The contacts of a 12 kV breaker are pressed together by disc springs at the foot of a cast resin rod. This housing holds the springs and sits in the resin, its mouth level with the rod's lower end. Heights count from the mouth.

- Springs: ten discs, 40 mm outside, standing from 13 to 35.5 mm at 1,500 N. Closing squeezes them by 3.5 mm, to 2,400 N.
- Plunger: enters from below. Its 40 mm collar presses the discs, and its 19.95 mm tip reaches 37.5 mm, or 41 mm when closed; the tip needs guiding.
- Retainer: screws into the mouth, M42 x 1.5, 8 mm long, with a 46 mm flange.
- Resin: 62 mm outside. The housing must not pull out or turn as the retainer is tightened.
- Live metal begins at 68 mm; 75 kV impulse.
- 10,000 operations; 6,000 pieces a year.

Everything inside has to share one axis, or the plunger's tip would bind. So thread and both bores are cut in one chucking, in C45 bar.

The thread runs 11 mm deep, for 8 mm of retainer. Above it a 40.5 mm bore leaves the discs 0.25 mm all round and ends in a shoulder at 35.5 mm, which takes their force. The tip is guided in a 20 mm bore that goes on to 42.5 mm, 1.5 mm past its highest place.

Outside, the cup is 50 mm across and 46 mm high. This leaves 6 mm of resin round it, and 68 - 46 = 22 mm up to the live metal. As the upper edge faces that metal, it gets a 6 mm radius.

A groove 6 mm wide and 1.5 mm deep holds the cup against the pull of opening. Two flats, 46 mm apart, keep it from turning with the retainer. The cup is zinc-plated with its inside masked, so the fits stay as cut.

The part in build123d (millimetres):

```python
"""Spring cup. Its mouth faces down at z = 84, so a height above the mouth is z - 84."""

from build123d import *

WIDTH = 566
WIPE = 3.5
SPIGOT_D = 20
ROD_Z = (84, 204)
SPRING_CUP_D, SPRING_CUP_Z, SPRING_CUP_BORE = 50, (ROD_Z[0], 130), 40.5
RETAINER_M, RETAINER_T = 42, 8
SPRING_CUP_THREAD, SPRING_CUP_GROOVE, SPRING_CUP_FLATS = RETAINER_T + 3, (47, 110, 6), (46, SPRING_CUP_Z[0], 22)
COLLAR_T = 5
STACK_L = 22.5
STACK_Z = SPRING_CUP_Z[0] + RETAINER_T + COLLAR_T
PILOT_END = STACK_Z + STACK_L + WIPE + 3.5  # floor of the bore that guides the plunger's tip
UP = (Align.CENTER, Align.CENTER, Align.MIN)


def half_section(*corners):
    """The (radius, z) section of a turned piece."""
    with BuildSketch(Plane.XZ) as section:
        Polygon(*corners, align=None)
    return section.sketch


def bore(diameter, place=(0, 0, 0), way=(0, 0, 1), depth=None):
    """A hole in the piece at hand: right through, or from place along way."""
    with Locations(Plane(place, z_dir=way)):
        Cylinder(diameter / 2, depth or 2 * WIDTH, align=UP if depth else Align.CENTER, mode=Mode.SUBTRACT)


def groove(root, z, width):
    """A groove round the z axis of the piece at hand, from z on."""
    revolve(half_section((root / 2, z), (2 * root, z), (2 * root, z + width), (root / 2, z + width)), Axis.Z, mode=Mode.SUBTRACT)


def two_flats(across, z, length):
    """Flats toward +x and -x on the round piece at hand, from z on."""
    with Locations((-across, 0, z), (across, 0, z)):
        Box(across, across, length, align=UP, mode=Mode.SUBTRACT)


def spring_cup_outside():
    with BuildPart() as cup:
        revolve(half_section((0, SPRING_CUP_Z[0]), (SPRING_CUP_D / 2, SPRING_CUP_Z[0]),
                             (SPRING_CUP_D / 2, SPRING_CUP_Z[1]), (0, SPRING_CUP_Z[1])), Axis.Z)
        fillet(cup.edges().filter_by(GeomType.CIRCLE).sort_by(Axis.Z)[-1], 6)
        groove(*SPRING_CUP_GROOVE)
        two_flats(*SPRING_CUP_FLATS)  # they key it in the epoxy
    return cup.part


with BuildPart() as cup:
    add(spring_cup_outside())
    for diameter, top in ((RETAINER_M, SPRING_CUP_Z[0] + SPRING_CUP_THREAD),
                          (SPRING_CUP_BORE, STACK_Z + STACK_L), (SPIGOT_D, PILOT_END)):
        bore(diameter, (0, 0, SPRING_CUP_Z[0]), depth=top - SPRING_CUP_Z[0])

result = cup.part
```
